This is the fixed foot of a floor-mounted robot arm; 400 are needed a year for dry halls. From the floor and the upright axis: four 18 mm anchor holes lie on a 350 mm square and 10 mm dowels on a 290 square; the turning reducer sits in a 170 mm seat at height 193, with nine M12 threads on a 140 circle facing down; a 70 mm cable tube enters from below, its 98 mm flange at height 173 with four M5 screws on an 84 circle. A 198 x 147 mm connector plate, centred 86 high, closes the back at 241 mm with six M6 screws, and a 330 mm plate closes the underside with eight M5 on a 316 circle. Two M6 cable posts hang from the ceiling at height 173, 38 mm in front of the axis and 88 to either side; an M4 earth screw sits there 72 behind the axis and, seen from the back, 62 to the right. O-rings of 110 x 2.5 under the reducer and 69.5 x 2 round the tube hold the grease in. The turret's zero mark is read against one on the rear centre line. Two 40 mm square buffers on the turret, centred 221 high, must land flat at ±155 degrees, at 49 degrees to the rear centre line. An emergency stop brings 4,900 N m of tilt, and the drive up to 2,450 N m of torque.

Tilt, stop blows and a hollow interior call for a ductile iron sand casting. One core forms the room; it is carried by the floor opening, the rear tunnel and the centre hole.

Only four feet touch the floor. They are 30 mm high, and the web between them starts 8 mm up, so only the soles have to lie flat on the floor. In an emergency stop with the arm over a corner, the opposite anchor pulls about 4,900/(1.41×0.35) = 9.9 kN.

The reducer sits on a 20 mm ceiling. Its M12 bolts go in from below, where the open underside gives access. The worst one carries 4×4,900/(9×0.14) = 15.6 kN.

A cast V at the back has one flank for each buffer, at 49 degrees, so that each lands flat. At full drive torque a flank takes about 2,450/0.128 = 19 kN.

Grease that gathers under the reducer leaves through a drilled way and a plug in the side.

The model, in build123d:

```python
"""Base."""

import functools
import math
from typing import NamedTuple
from build123d import *

X, Y, Z = "X", "Y", "Z"  # a sketch across X has the coordinates (y, z), across Y (x, z), across Z (x, y)
O = (0, 0)
CUT = Mode.SUBTRACT
ASIDE = Mode.PRIVATE


def polar(radius, angle, centre=O):
    return (centre[0] + radius * math.cos(math.radians(angle)), centre[1] + radius * math.sin(math.radians(angle)))


def ring(d, count, start=0.0, centre=O):
    return [polar(d / 2, start + 360 * k / count, centre) for k in range(count)]


def grid(u, v, centre=O):
    return [(centre[0] + a * u, centre[1] + b * v) for a, b in ((1, 1), (-1, 1), (-1, -1), (1, -1))]


DRAFT = 1.1  # degrees on the cast walls
STOCK = 3
PITCH = {3: 0.5, 4: 0.7, 5: 0.8, 6: 1, 8: 1.25, 10: 1.5, 12: 1.75, 16: 2}
CLEARANCE = {3: 3.4, 4: 4.5, 5: 5.5, 6: 6.6, 8: 9, 10: 11, 12: 13.5}
FACE_RING, FACE_CORD, FACE_GROOVE = {"J1": 110, "J2": 105, "J3": 85, "J4": 70}, 2.5, 1.9  # O-rings on the faces of the arm's reducers: bores, cord and depth of recess; this part has that of J1, the upright axis
TUBE_GLAND = 3.2
TUBE_GLAND_LENGTH = 2.7
MARK_WIDTH, MARK_DEPTH = 2.5, 1  # zero marks
PORT_SEAT = 16  # the spot face under a grease plug
ANCHOR_PITCH, DOWEL_PITCH, FOOT_CENTRE, FOOT_R, FOOT_TOP, FOOT_INNER = 350, 290, 157, 50, 30, 128
WEB_BOTTOM, WEB_TOP, WEB_R, BASE_PARTING, BASE_TOP = 8, 24, 580, 12, 198
BASE_CEILING = 173
TUNNEL_END, TUNNEL_HALF, TUNNEL_TOP, STOP_LEDGE, STOP_TOP = 241, 100, 160, 239, 250
TUNNEL_AT = (0, (BASE_PARTING + TUNNEL_TOP) / 2)
STOP_APEX, STOP_END = 148, (208, 70)  # the flanks of the V that stops J1
PLATE_SCREWS = [*grid(89, 64, TUNNEL_AT), (0, TUNNEL_AT[1] + 64), (0, TUNNEL_AT[1] - 64)]
BASE_EARTH_AT = (72, 62)
POSTS = [(-38, 88), (-38, -88)]
FLOOR_PLATE_D = 330
FLOOR_PLATE_SEAT = 11
FLOOR_PLATE_SCREWS = ring(316, 8, 22.5)
J1_DRAIN_AT, J1_DRAIN_Z = (11, 46), 182
J1_CARRIER_D = 170
J1_CARRIER_FACE = 193
J1_CARRIER_BOLTS = ring(140, 9, 20)
J1_TUBE_SCREWS = ring(84, 4, 45)
J1_TUBE_D = 70


def point(axis, at, h):
    return Vector({X: (h, *at), Y: (at[0], h, at[1]), Z: (*at, h)}[axis])


def across(axis, h):
    return {X: Plane.YZ.offset(h), Y: Plane.XZ.offset(-h), Z: Plane.XY.offset(h)}[axis]


def outline(*corners):
    """A polygon; a third number rounds that corner."""
    edges, ends = [], []
    for before, corner, after in zip(corners[-1:] + corners[:-1], corners, corners[1:] + corners[:1]):
        p = Vector(corner[:2])
        a, b = ((Vector(q[:2]) - p).normalized() for q in (before, after))
        r, half = corner[2] if len(corner) > 2 else 0, math.radians(a.get_angle(b)) / 2
        ends.append([p + way * (r / math.tan(half)) for way in (a, b)])
        if r:
            edges.append(Edge.make_three_point_arc(ends[-1][0], p + (a + b).normalized() * (r / math.sin(half) - r), ends[-1][1]))
    edges += [Edge.make_line(a[1], b[0]) for a, b in zip(ends, ends[1:] + ends[:1]) if (a[1] - b[0]).length > 1e-6]
    return upward(Face(Wire(edges)))


def upward(face):
    return face if face.normal_at().Z > 0 else -face


def block(u0, u1, v0, v1, r=0):
    return outline((u0, v0, r), (u1, v0, r), (u1, v1, r), (u0, v1, r))


def square(half_u, half_v, at=O, r=0):
    return block(at[0] - half_u, at[0] + half_u, at[1] - half_v, at[1] + half_v, r)


def disc(d, at=O):
    return Pos(*at) * Face(Wire.make_circle(d / 2))


def wrap(*circles):
    """The outline of a band laid anticlockwise round circles (u, v, r); a negative r is a hollow of the outline."""
    spans = []
    for a, b in zip(circles, circles[1:] + circles[:1]):
        angle = math.degrees(math.atan2(b[1] - a[1], b[0] - a[0]) - math.acos((a[2] - b[2]) / math.dist(a[:2], b[:2])))
        spans.append((angle, polar(a[2], angle, a), polar(b[2], angle, b)))
    edges = []
    for circle, (came, _, start), (goes, end, onward) in zip(circles, spans[-1:] + spans[:-1], spans):
        sweep = (goes - came) % 360 if circle[2] > 0 else -((came - goes) % 360)
        edges += [Edge.make_three_point_arc(start, polar(circle[2], came + sweep / 2, circle), end), Edge.make_line(end, onward)]
    return upward(Face(Wire(edges)))


def slot(a, b, width):
    return wrap((*a, width / 2), (*b, width / 2))


def feature(solids, mode):
    if mode != ASIDE:
        add(solids, mode=mode)
    return solids[0]


def pad(sketches, axis, start, end, draft=0.0, mode=Mode.ADD, edge=0.0):
    """Extrudes sketches along the axis; draft narrows them toward the end, and edge rounds the end's rim."""
    frame, rise, solids = across(axis, start), Vector(0, 0, abs(end - start)), []
    for sketch in sketches if isinstance(sketches, list) else [sketches]:
        for face in sketch.faces():
            solid = Solid.extrude_taper(upward(face), rise, draft) if draft else Solid.extrude(face, rise)
            if edge:
                solid = solid.fillet(edge, max(solid.faces(), key=lambda f: abs(f.center().Z)).edges())
            solids.append(frame.location * (solid if frame.z_dir.dot(point(axis, O, end - start)) * solid.center().Z > 0 else solid.mirror(Plane.XY)))
    return feature(solids, mode)


def parted(sketch, axis, low, parting, high, mode=Mode.ADD, edge=0.0):
    """Extrudes a sketch both ways from a mould's parting, with draft."""
    return feature([pad(sketch, axis, parting, low, DRAFT, ASIDE, edge) + pad(sketch, axis, parting, high, DRAFT, ASIDE, edge)], mode)


def spin(profile, axis=Z, at=O, mode=Mode.ADD):
    """Revolves a profile of (radius, height, corner radius)."""
    plane = Plane(point(axis, at, 0), x_dir={X: (0, 0, -1), Y: (0, 0, -1), Z: (1, 0, 0)}[axis], z_dir={X: (0, -1, 0), Y: (1, 0, 0), Z: (0, -1, 0)}[axis])
    return feature([Solid.revolve(plane * outline(*profile), 360, Axis(plane.origin, point(axis, O, 1)))], mode)


class Cut(NamedTuple):
    """One machined feature. The tool comes along the axis, meets the work at top and stops at floor."""
    kind: str
    name: str
    axis: str
    at: object
    d: float
    top: float
    floor: float
    core: float = 0
    pitch: float = 0

    @property
    def out(self):
        return 1 if self.top > self.floor else -1


def facing(name, axis, paths, floor, out, cutter=50):
    """A flat face: all that a cutter covers on and inside these outlines."""
    return Cut("face", name, axis, paths, cutter, floor + out * 2.5 * STOCK, floor)


def recess(name, axis, at, d, top, floor, core=0):
    return Cut("recess", name, axis, [at], d, top, floor, core)


def seat(name, axis, at, d, top, floor, core=0):
    """A bore for a fit, with a lead-in."""
    return Cut("seat", name, axis, [at], d, top, floor, core)


def spot(name, axis, at, d, top, floor):
    return Cut("spot", name, axis, at, d, top, floor)


def drilled(name, axis, at, d, top, floor):
    return Cut("drill", name, axis, at, d, top, floor)


def reamed(name, axis, at, d, top, floor):
    return Cut("ream", name, axis, at, d, top, floor)


def tapped(name, axis, at, d, top, floor, pitch=0):
    return Cut("tap", name, axis, at, d, top, floor, pitch=pitch or PITCH[d])


def groove(name, axis, path, cutter, top, floor):
    """What a cutter takes out round an outline, or between two points."""
    return Cut("contour", name, axis, [path], cutter, top, floor, 1)


def zero_mark(joint, axis, start, end, face, out):
    return groove(joint + " zero mark", axis, [start, end], MARK_WIDTH, face + out, face - out * MARK_DEPTH)


def face_ring_recess(joint, axis, at, face, out, core=0):
    return recess(joint + " face O-ring recess", axis, at, FACE_RING[joint] + 2 * FACE_CORD + 0.2, face, face - out * FACE_GROOVE, core)


def grease_port(name, axis, at, skin, face, room):
    out = math.copysign(1, face - room)
    return [spot(name, axis, [at], PORT_SEAT, skin, face), drilled(name, axis, [at], 9, face, room), tapped(name, axis, [at], 10, face, face - out * 11, 1)]


LEAD_IN = 0.6


def machine(cuts):
    """Takes the machined features out of the piece in hand."""
    for c in cuts:
        r, top = c.d / 2, c.top
        if c.kind == "face":
            pad([upward(Face(p.outer_wire().offset_2d(r))) for p in c.at], c.axis, c.floor, top, mode=CUT)
            continue
        if c.kind == "contour":
            pad([slot(*p, c.d) if isinstance(p, list) else upward(Face(p.outer_wire().offset_2d(r))) for p in c.at], c.axis, c.floor, top, mode=CUT)
            continue
        profile = [(0, top), (r, top), (r, c.floor), (0, c.floor)]
        if c.kind == "seat":
            profile[1:2] = [(r + LEAD_IN, top), (r, top - c.out * LEAD_IN)]
        if c.kind == "mouth":
            profile[1] = (r + LEAD_IN, top)
        if c.kind == "spigot":
            profile = [(r - LEAD_IN, top), (c.core / 2, top), (c.core / 2, c.floor), (r, c.floor), (r, top - c.out * LEAD_IN)]
        if c.kind == "drill":
            profile[-1] = (0, c.floor - c.out * 0.6 * r)
        if c.kind in ("tap", "ream"):
            bit, end = pilot_hole(c)
            profile[-1:] = [(bit / 2, c.floor), (bit / 2, end), (0, end - c.out * 0.3 * bit)]
        add([spin(profile, c.axis, p, ASIDE) for p in c.at], mode=CUT)


def pilot_hole(c):
    """The drill that goes before a tap or reamer, and where its full diameter ends."""
    return (c.d - c.pitch, c.floor - c.out * 2 * c.pitch) if c.kind == "tap" else (c.d - 0.25, c.floor - c.out)


def creases(part, where=lambda p: True, side=-1):
    """The sharp inside corners of a body, or with side = 1 its sharp outside edges."""
    body, found = part.part, []
    sides = {}
    for face in body.faces():
        for edge in face.edges():
            sides.setdefault(edge, []).append((face, edge))
    for (a, edge), (b, _) in (pair for pair in sides.values() if len(pair) == 2):
        p = edge @ 0.5
        if where(p) and side * a.normal_at(p).cross(b.normal_at(p)).dot(edge % 0.5) > 0.1:
            found.append(edge)
    return found


def foot_outline():
    far = FOOT_CENTRE + math.sqrt((WEB_R + FOOT_R + 0.1) ** 2 - FOOT_CENTRE ** 2)
    return wrap(*(c for foot, web in zip(grid(FOOT_CENTRE, FOOT_CENTRE), ring(2 * far, 4, 90)) for c in ((*foot, FOOT_R), (*web, -WEB_R))))


@functools.cache
def base_skin():
    with BuildPart() as part:
        spin([(0, BASE_PARTING), (181, BASE_PARTING), (180, 42, 40), (131, 112, 150), (128, 183, 3), (123, 184), (122, BASE_TOP + STOCK), (0, BASE_TOP + STOCK)])
        tunnel = pad(block(0, TUNNEL_END + 5, -TUNNEL_HALF - 2, TUNNEL_HALF + 2), Z, BASE_PARTING, TUNNEL_TOP, DRAFT, ASIDE)
        add(tunnel.fillet(8, tunnel.edges().filter_by(Axis.X).group_by(Axis.Z)[-1]))
        fillet(creases(part, lambda p: p.Z < 170), 6)
        pad(outline((STOP_APEX, 0, 24), (STOP_END[0], -STOP_END[1], 4), (220, -58, 4), (172, 0, 8), (220, 58, 4), (*STOP_END, 4)), Z, TUNNEL_TOP - 2, STOP_LEDGE, DRAFT, edge=2)  # J1 stop
        pad(outline((155, 0, 19), (207, -60, 3), (213, -54.5, 3), (166, 0, 13), (213, 54.5, 3), (207, 60, 3)), Z, STOP_LEDGE - 1, STOP_TOP, DRAFT, edge=2)  # its crest
        fillet(creases(part, lambda p: abs(p.Z - TUNNEL_TOP) < 0.1), 7)
        pad(block(110, 170, -9, 9), Z, TUNNEL_TOP - 2, 180, 3, edge=5)
        plate = parted(foot_outline(), Z, -STOCK, BASE_PARTING, FOOT_TOP + STOCK, ASIDE)
        feet = [pad(square(70, 70, p, 22), Z, z0, z1, 5, ASIDE) for p in grid(FOOT_INNER + 70, FOOT_INNER + 70) for z0, z1 in ((WEB_TOP, 40), (WEB_BOTTOM, -10))]
        add(plate & (pad(square(300, 300), Z, WEB_BOTTOM, WEB_TOP, mode=ASIDE) + feet))
        fillet(creases(part, lambda p: min(abs(p.X), abs(p.Y)) > FOOT_INNER - 1), 4)
        fillet(creases(part, lambda p: abs(p.Z - WEB_TOP) < 0.1), 5)  # bell and tunnel on the web
        fillet(creases(part, lambda p: abs(p.Y) < 10 and p.X > 125 and TUNNEL_TOP - 1 < p.Z < 182), 3)
    return part.part


@functools.cache
def base_room():
    with BuildPart() as part:
        spin([(0, 0), (150, 0), (150, 26), (166, 26, 4), (166, 40, 12), (119, 108, 150), (115, BASE_CEILING - 2, 6), (32, BASE_CEILING - 2), (32, BASE_TOP + 6), (0, BASE_TOP + 6)])
        pad(square(89, 63, TUNNEL_AT, 12), X, 60, TUNNEL_END - 18, edge=5)
        pad(square(80, 55, TUNNEL_AT, 12), X, 200, TUNNEL_END + 8)
    return part.part


FOOT_PATHS = [square(22, 22, p) for p in grid(173, 173)]
BASE_PORTS = [(Y, (J1_DRAIN_AT[0], J1_DRAIN_Z), 130, 121, J1_DRAIN_AT[1] - 5)]
BASE_CUTS = [
    facing("soles", Z, [square(half, half, p) for half in (42, 20) for p in grid(167, 167)], 0, -1),
    recess("ceiling", Z, O, 212, BASE_CEILING - 5, BASE_CEILING, 62),
    seat("cable tube O-ring seat", Z, O, J1_TUBE_D + TUBE_GLAND, BASE_CEILING, BASE_CEILING + TUBE_GLAND_LENGTH, 62),
    recess("floor plate seat", Z, O, FLOOR_PLATE_D + 2, WEB_BOTTOM - 1, FLOOR_PLATE_SEAT, 296),
    tapped("floor plate screws", Z, FLOOR_PLATE_SCREWS, 5, FLOOR_PLATE_SEAT, FLOOR_PLATE_SEAT + 10),
    drilled("anchor holes", Z, grid(ANCHOR_PITCH / 2, ANCHOR_PITCH / 2), 18, 0, FOOT_TOP + STOCK + 1),
    reamed("dowel holes", Z, grid(DOWEL_PITCH / 2, DOWEL_PITCH / 2), 10, 0, FOOT_TOP + STOCK),
    tapped("cable tube screws", Z, J1_TUBE_SCREWS, 5, BASE_CEILING, BASE_CEILING + 10),
    tapped("cable posts", Z, POSTS, 6, BASE_CEILING, BASE_CEILING + 12),
    tapped("earth screw", Z, [BASE_EARTH_AT], 4, BASE_CEILING, BASE_CEILING + 8),
    facing("top", Z, [disc(210)], BASE_TOP, 1),
    facing("foot pads", Z, FOOT_PATHS, FOOT_TOP, 1),
    seat("J1 carrier seat", Z, O, J1_CARRIER_D, BASE_TOP, J1_CARRIER_FACE, 62),
    face_ring_recess("J1", Z, O, J1_CARRIER_FACE, 1, 62),
    seat("cable tube seat", Z, O, J1_TUBE_D, J1_CARRIER_FACE - FACE_GROOVE, BASE_CEILING - 1, 62),
    drilled("J1 grease drain", Z, [J1_DRAIN_AT], 7, J1_CARRIER_FACE - FACE_GROOVE, J1_DRAIN_Z),
    zero_mark("J1", Z, (157, 0), (174, 0), STOP_TOP, 1),
    drilled("J1 carrier bolts", Z, J1_CARRIER_BOLTS, CLEARANCE[12], J1_CARRIER_FACE, BASE_CEILING - 1),
    facing("connector face", X, [square(88, 62, TUNNEL_AT)], TUNNEL_END, 1),
    tapped("connector plate screws", X, PLATE_SCREWS, 6, TUNNEL_END, TUNNEL_END - 13),
    *grease_port("grease drain", *BASE_PORTS[0]),
]

with BuildPart() as part:
    add(base_skin())
    add(base_room(), mode=CUT)
    machine(BASE_CUTS)

result = part.part
```
